A 4.3 kg current profiler hangs from this plate in a well through a survey boat. Crews must lift plate and profiler out by hand, without taking off the knobs that hold them.

Datum: the well's axis, x aft. The plate rests on two flat flanges, from y 128 to 169 on each side. M6 knob studs stand at y ±148; the knobs have 20 mm hubs and 36 mm heads. Each knob also clamps the end of a 6 mm thick brace on top of the plate; with the knob slack, the brace swings clear. Below the plate, on a 20 mm spacer, a horseshoe 210 across and open aft, is the profiler, with M6 threads on a 180 circle at 67.5, 112.5 and 157.5° either side of aft. Its plug sits at the centre, and its cable leaves aft through a clamp 46 wide, centred at x 92, which stands 3 mm higher than the plate's underside. A safety cable needs a fixing forward. Low weight matters. Wet use; 150 a year.

To come off past fixed knobs, the plate turns. Two slots, 7 wide, run 21° round the 148 radius and end in edge notches wide enough for the 36 mm heads. One notch lies forward of its stud and the other aft, so once the braces are swung clear, a single twist frees both.

An opening 76 wide runs from x −66 out through the aft edge. It clears the clamp by 15 mm a side and leaves room to reach the plug.

That leaves a strip 52 mm wide to carry the load across. With 42 N in the middle of a 256 span, the moment is 2.7 N m; the strip's section is 52 × 6² / 6 = 312 mm³, so it gives about 8.6 MPa, small for phenolic laminate. The 236 × 328 × 6 blank weighs about 0.65 kg, half of aluminium, and needs no coating. It is drilled and routed from sheet. The safety cable's hole is 98 forward and 70 to starboard. On the centre line, the spacer, which reaches 105 forward, would shut it from below, so that neither a cable nor a bolt could pass. Here it is 120 from the axis, its edge is 12 mm clear of the spacer, and the middle of the strip stays whole.

CAD program (build123d, mm):

```python
"""Instrument plate."""

import math
from build123d import *

PORT, STARBOARD = SIDES = (-1, 1)
M6_CLEAR = 6.6
PLATE_L, PLATE_W, PLATE_T, PLATE_R = 236, 328, 6, 18
GAP_X, GAP_W, GAP_R = -66, 76, 24  # opening for the profiler's plug, from the plate's middle
KNOB_Y, TWIST, KEYHOLE_D, BAYONET_W = 148, 21, 46, 7
BOLT_CIRCLE, BOLT_ANGLES = 180, (67.5, 112.5, 157.5)  # the profiler's M6 pattern
LANYARD_AT = (-98, 70)  # a spare hole, for a safety cable, clear of the spacer


def polar(radius, degrees):
    return radius * math.cos(math.radians(degrees)), radius * math.sin(math.radians(degrees))


PROFILER_BOLTS = [polar(BOLT_CIRCLE / 2, side * angle) for side in SIDES for angle in BOLT_ANGLES]


def outline(corners):
    """A face through corners (x, y, radius)."""
    with BuildSketch() as face:
        turn = sum(a[0] * b[1] - a[1] * b[0] for a, b in zip(corners, corners[1:] + corners[:1]))
        Polygon(*[c[:2] for c in corners[::1 if turn > 0 else -1]], align=None)
        for x, y, *radius in corners:
            if any(radius):
                fillet(face.vertices().sort_by_distance((x, y, 0))[0], radius[0])
    return face.sketch


def plate_outline():
    """The notches drop over the knobs: one lies aft of its stud, the other forward."""
    x, y, half = PLATE_L / 2, PLATE_W / 2, KEYHOLE_D / 2
    nx, ny = polar(KNOB_Y, TWIST - 90)
    notch = [(nx - half - 4, -y, 4), (nx - half + 1, ny + half - 2, 16), (nx + half - 1, ny + half - 2, 16), (nx + half + 8, -y, 4)]
    gap = [(x, -GAP_W / 2, 12), (GAP_X, -GAP_W / 2, GAP_R), (GAP_X, GAP_W / 2, GAP_R), (x, GAP_W / 2, 12)]
    return outline([(-x, -y, PLATE_R), *notch, (x, -y, PLATE_R), *gap, (x, y, PLATE_R), *[(-a, -b, r) for a, b, r in notch], (-x, y, PLATE_R)])


with BuildPart() as plate:
    with BuildSketch():
        add(plate_outline())
        for side in SIDES:  # bayonet slots
            with BuildLine(mode=Mode.PRIVATE):
                way = CenterArc((0, 0), KNOB_Y, side * 90, TWIST)
            SlotArc(way, BAYONET_W, mode=Mode.SUBTRACT)
        with Locations(*PROFILER_BOLTS, LANYARD_AT):
            Circle(M6_CLEAR / 2, mode=Mode.SUBTRACT)
    extrude(amount=PLATE_T)

result = plate.part
```
